- Damps the spool of a hydraulic valve by restricting the oil that flows to and from its head. The spool has 50 mm² of end area and moves 2.5 mm.
- Sits in the spool's head. Datum: the flat floor of its hole, which has a 3.2 mm passage in the middle.
- The hole is 4.2 mm across at the floor, tapped M5x0.8 from 1.25 to 6.5 mm above it, and opens into a 5.5 mm well 3 mm deep.
- All oil must go through the part and none round it, so it has to seal on the floor.
- Fitted and removed from the well side with a hexagon key.
- Mineral oil, filtered to 20 µm.
- 5,000 a year.

To seal on the floor, the part ends in a plain dog point, 3.9 mm across and 2.5 long. It clears the 4.2 hole and lands on a ring 0.35 mm wide round the passage. The 4 mm above it carry the M5 thread, and at 6.5 mm the part ends level with the floor of the well.

The jet is 0.8 mm, or 0.5 mm². Oil in it moves 100 times as fast as the spool, which is what damps it, and the hole is still 40 times the filter size. Only about 2 mm is drilled that fine; a 2.55 mm pilot takes the rest.

The pilot also clears the way for broaching the 2.5 mm key socket, 2.5 deep. Free-cutting steel suits turning and such a small drill.

The part in FreeCAD (millimetres):

```python
"""Orifice."""

from math import cos, radians, sin, tan

import FreeCAD as App
import Part
from FreeCAD import Vector

POINT = 118
ORIFICE_D = 5
ORIFICE_L = 6.5
JET_D = 0.8
JET_L = 2
DOG_D = 3.9
DOG_L = 2.5
KEY_AF, KEY_DEPTH, PILOT_D = 2.5, 2.5, 2.55  # its socket
ORIFICE_LINE = [(ORIFICE_D - 1, ORIFICE_L), (ORIFICE_D, ORIFICE_L - 0.5), (ORIFICE_D, 0)]


def turned(outline):
    """An outline revolved about Z, solid to the axis."""
    points = [Vector(0, 0, outline[0][1])]
    points += [Vector(d / 2, 0, z) for d, z in outline]
    points += [Vector(0, 0, outline[-1][1]), points[0]]
    face = Part.Face(Part.makePolygon(points))
    return face.revolve(Vector(0, 0, 0), Vector(0, 0, 1), 360)


def sleeve(inner, outer, z, length):
    base = Vector(0, 0, z)
    return Part.makeCylinder(outer / 2, length, base).cut(Part.makeCylinder(inner / 2, length, base))


def point_length(d):
    return d / 2 / tan(radians(POINT / 2))


def drilled(at, along, d, depth):
    """What a twist drill takes out, depth to its tip."""
    straight = depth - point_length(d)
    body = Part.makeCylinder(d / 2, d + straight, at - along * d, along)
    tip = Part.makeCone(d / 2, 0, point_length(d), at + along * straight, along)
    return body.fuse(tip)


def hexagon(af, z):
    r = af / 2 / cos(radians(30))
    points = [Vector(r * cos(radians(a)), r * sin(radians(a)), z) for a in range(0, 360, 60)]
    return Part.Face(Part.makePolygon(points + points[:1]))


orifice = turned(ORIFICE_LINE)
orifice = orifice.cut(sleeve(DOG_D, 2 * ORIFICE_D, 0, DOG_L))
orifice = orifice.cut(Part.makeCylinder(JET_D / 2, ORIFICE_L + 2, Vector(0, 0, -1)))
orifice = orifice.cut(drilled(Vector(0, 0, ORIFICE_L), Vector(0, 0, -1), PILOT_D, ORIFICE_L - JET_L))
orifice = orifice.cut(hexagon(KEY_AF, ORIFICE_L).extrude(Vector(0, 0, -KEY_DEPTH)))

result = orifice.removeSplitter()
Part.show(result)
```
